A long railing on an operator's stand has a bent tube as its handrail and end posts, 1,420 mm apart. It needs one support in the middle.

- Below: a foot plate of 100 × 100 mm, bolted to the deck
- Above: the handrail, a level tube of 42.4 mm with its axis 1,077 mm over the foot plate
- Two lower rails meet it from both sides, 272 and 674 mm up; their ends are shaped for a 42.4 mm tube
- A person leaning on the handrail: 500 N sideways, with the rail giving less than 30 mm
- Used indoors
- Four a year

Bending at the foot is the case to check. 500 N at 1,077 mm makes 540 N m. A tube of 42.4 × 3.2 mm has a section modulus of 3,590 mm³, so the stress is 150 MPa, under the 235 MPa of S235. Standing alone it would give 13 mm at the top, and the handrail shares the load with the end posts. The lower rails are shaped for this diameter, which settles it.

The two ends differ. The foot is sawn square to stand on its plate. The top is coped with a 42.5 mm hole saw across the tube, on the handrail's axis, so that it cradles the rail from below and the weld closes the joint. The tube ends 8 mm under that axis, which keeps the tips blunt.

No holes are needed: the lower rails are welded on.

The part in CadQuery (millimetres):

```python
"""Fence post, drawn lying down: it stands on its foot plate at x = 0, +x is up, and the handrail runs along z."""

import cadquery as cq

RAIL_D = 42.4
RAIL_WALL = 3.2
RAIL_TOP = 1077

length = RAIL_TOP
end = length - 8

tube = cq.Workplane("YZ").circle(RAIL_D / 2).circle(RAIL_D / 2 - RAIL_WALL).extrude(end)
saddle = (
    cq.Workplane("XY", origin=(RAIL_TOP, 0, 0))
    .circle((RAIL_D + 0.1) / 2)
    .extrude(RAIL_D / 2 + 1, both=True)
)

result = tube.cut(saddle)
```
